Two rubber isolators under the alternator of a generator set need a bridge between the skid's rails. The rails' tops are 165 mm above the floor and reach from 153 to 253 mm on each side of the skid's middle line; the isolators, 65 mm across, sit at a height of 230 mm, 105 mm to each side of that line, and each has an M10 stud that points 28 mm down. Each isolator presses with 580 N, or 2.3 kN in a 4 g jolt, and a bearer whose top is 115 mm above the floor passes underneath; the set works in dust under a roof, and 400 bridges are needed a year.

I bend this bridge from 6 mm S235 plate into a channel that is open downward. Its legs stand on the rails, so its height of 65 mm lifts the isolators from 165 to 230 mm without packing.

It is 100 mm wide. The bends are 12 mm in radius outside, which leaves a flat of 76 mm for the 65 mm isolators. The length of 500 mm ends 3 mm short of each rail's outer edge, so there is a ledge for the weld.

Each isolator stands 48 mm inside its rail's inner edge. In a jolt the bridge bends along its length, with 2300 × 48 / 12 200 mm³ = 9 MPa at the legs' lower edges. At the bolt hole the web also bends across between the legs, whose middles are 94 mm apart: with the load spread over the isolator's 65 mm, that is 2300 / 4 × (94 − 65 / 2) = 35 400 N mm on 89 × 6² / 6 = 534 mm³ beside the hole, or 66 MPa. S235 yields at 235 MPa, and the web sags by only about 0.1 mm, so the channel is stiff as well as strong.

The two holes are 11 mm for the M10 studs. The open underside and the 109 mm between web and bearer let a spanner reach the nuts. The blank is laser-cut with its holes, bent, welded to the rails and painted.

The part in OpenSCAD (millimetres):

```openscad
// Rear cross member: the bridge under the alternator's isolators.
// z = 0 is its top face, 230 mm above the floor; y = 0 is the skid's middle line.

$fn = 96;

CLEAR_10 = 11;
RAIL_W = 100;
RAIL_T = 6;
CROSS_L = 500;
CROSS_BEND = 6;
REAR_CROSS_H = 65;
REAR_MOUNT_Y = 105;
eps = 0.01;

// A w by h rectangle hanging from the x axis, its top corners rounded to r.
module arch(w, h, r) {
    hull() {
        translate([-w / 2, -h]) square([w, h - r]);
        for (x = [-1, 1])
            translate([x * (w / 2 - r), -r]) circle(r);
    }
}

// The section of a bent sheet: t thick, r inside each bend, open at the bottom.
module folded(w, h, t, r) {
    difference() {
        arch(w, h, r + t);
        translate([0, -t]) arch(w - 2 * t, h - t + eps, r);
    }
}

difference() {
    rotate([90, 0, 0])
        linear_extrude(CROSS_L, center = true)
            folded(RAIL_W, REAR_CROSS_H, RAIL_T, CROSS_BEND);
    for (y = [-REAR_MOUNT_Y, REAR_MOUNT_Y])
        translate([0, y, -RAIL_T - eps])
            cylinder(d = CLEAR_10, h = RAIL_T + 2 * eps);
}
```
